A robotic thumb has its gearmotor inside. Your part is the thumb's bone: it links the drive's housing to the plastic covers. One a hand, 20 a year.

Distances run from the bending pivot along the thumb, in mm.

- Housing: flat foot at 15, no wider than the motor and round behind it, with M2.5 threads at ±3.25 sideways, 1 to the gripping side of the pivot.
- Gearmotor: 15 across, from 15 to 60, its axis 9.5 to the other side. It is already on the housing when you go on, and its cable plug, 11 × 5, goes through first.
- Covers: they slide on from the tip and must not turn. M2 screws hold them from one side, at 17, 33 and 48. Their surface lies 12 from the motor's axis. The motor's lead runs back along the opposite side.

A 45 N push on the gripping side acts at 73. Dry indoor use.

The push bends the thumb with 45 N × 58 mm = 2.6 N m at the housing's foot. A sleeve round the motor is the stiffest shape for the room: with a 15.2 mm bore and a 1 mm wall it sees about 13 MPa, so 6061 is ample. It reaches from 15 to 52 mm, which gives the covers a long seat, and its bore passes the plug.

A 4 mm flange reaches past the pivot line to the two M2.5 screws. The push tips the flange about its corners beside the bore, some 7 mm from them, so each screw pulls with about 190 N, which an M2.5 bears easily.

One rib runs down the sleeve on the screws' side, out to 10 mm from the axis. It keys the covers and gives the three M2 threads 2.4 mm of metal, which the thin wall could not. The other side stays plain for the lead. The part is milled from solid: sleeve and bore from the far end, then the flange.

The model, in FreeCAD:

```python
"""Thumb body."""

import math
import FreeCAD as App
import Part
from FreeCAD import Vector

MODULE = 0.6
WHEEL_TEETH = 20
WORM_PITCH_D = 7
WORM_Y = -(WORM_PITCH_D + MODULE * WHEEL_TEETH) / 2
FOOT_Z = -15
MOUNT_X, MOUNT_Y, MOUNT_GRIP = 3.25, 1, 4  # two M2.5 screws into the housing's foot
HOLE_M25 = 2.7
SLEEVE_BORE, SLEEVE_D, SLEEVE_END, SLEEVE_RIB = 15.2, 17.2, -52, (10, 2.5)  # thumb body
SLEEVE_FLANGE = (5.6, 3.4)  # half width and front
THUMB_SCREW_Z = (-17, -33, -48)


def sin(angle):
    return math.sin(math.radians(angle))


def cos(angle):
    return math.cos(math.radians(angle))


def belt(a, ra, b, rb):
    """The four points at which the two outer tangents touch the circles about a and b."""
    way, lean = math.degrees(math.atan2(b[1] - a[1], b[0] - a[0])), math.degrees(math.acos((ra - rb) / math.dist(a, b)))
    return [(c[0] + r * cos(way + s * lean), c[1] + r * sin(way + s * lean)) for c, r, s in ((a, ra, -1), (b, rb, -1), (b, rb, 1), (a, ra, 1))]


MOUNT_SCREWS = [(s * MOUNT_X, MOUNT_Y) for s in (-1, 1)]


def sleeve_plan(z):
    """The thumb body's sleeve, with the rib that keys the covers and takes their screws."""
    reach, half = SLEEVE_RIB
    x, y = belt((0, 0), SLEEVE_D / 2, (reach, half), 0)[3]
    upper, lower = Vector(x, WORM_Y + y, z), Vector(x, WORM_Y - y, z)
    arc = Part.Arc(upper, Vector(-SLEEVE_D / 2, WORM_Y, z), lower).toShape()
    rib = Part.makePolygon([lower, Vector(reach, WORM_Y - half, z), Vector(reach, WORM_Y + half, z), upper])
    return Part.Face(Part.Wire([arc] + rib.Edges))


def flange_plan(z):
    half, tip = SLEEVE_FLANGE
    x, y = half - 2.6, tip - 2.6
    root = belt((0, WORM_Y), SLEEVE_D / 2, (x, y), 2.6)
    turn = math.degrees(math.atan2(root[1][1] - y, root[1][0] - x))
    middle = (x + 2.6 * cos((turn + 90) / 2), y + 2.6 * sin((turn + 90) / 2))
    right = [Vector(u, v, z) for u, v in (root[0], root[1], middle, (x, tip))]
    left = [Vector(-p.x, p.y, z) for p in right]
    return Part.Face(Part.Wire([
        Part.LineSegment(right[0], right[1]).toShape(),
        Part.Arc(right[1], right[2], right[3]).toShape(),
        Part.LineSegment(right[3], left[3]).toShape(),
        Part.Arc(left[3], left[2], left[1]).toShape(),
        Part.LineSegment(left[1], left[0]).toShape(),
        Part.LineSegment(left[0], right[0]).toShape(),
    ]))


def make_thumb_body():
    """Flange and sleeve round the thumb's gearhead. Origin on the bending pivot: x toward the cover screws, y to the gripping side; the thumb points to -z."""
    sleeve = sleeve_plan(SLEEVE_END).extrude(Vector(0, 0, FOOT_Z - SLEEVE_END))
    flange = flange_plan(FOOT_Z - MOUNT_GRIP).extrude(Vector(0, 0, MOUNT_GRIP))
    body = sleeve.fuse(flange).removeSplitter()
    body = body.cut(Part.makeCylinder(SLEEVE_BORE / 2, FOOT_Z - SLEEVE_END, Vector(0, WORM_Y, SLEEVE_END)))
    for x, y in MOUNT_SCREWS:
        body = body.cut(Part.makeCylinder(HOLE_M25 / 2, MOUNT_GRIP, Vector(x, y, FOOT_Z - MOUNT_GRIP)))
    for z in THUMB_SCREW_Z:
        body = body.cut(Part.makeCylinder(1, 6, Vector(6, WORM_Y, z), Vector(1, 0, 0)))  # M2
    return body.removeSplitter()


result = make_thumb_body()
Part.show(result)
```
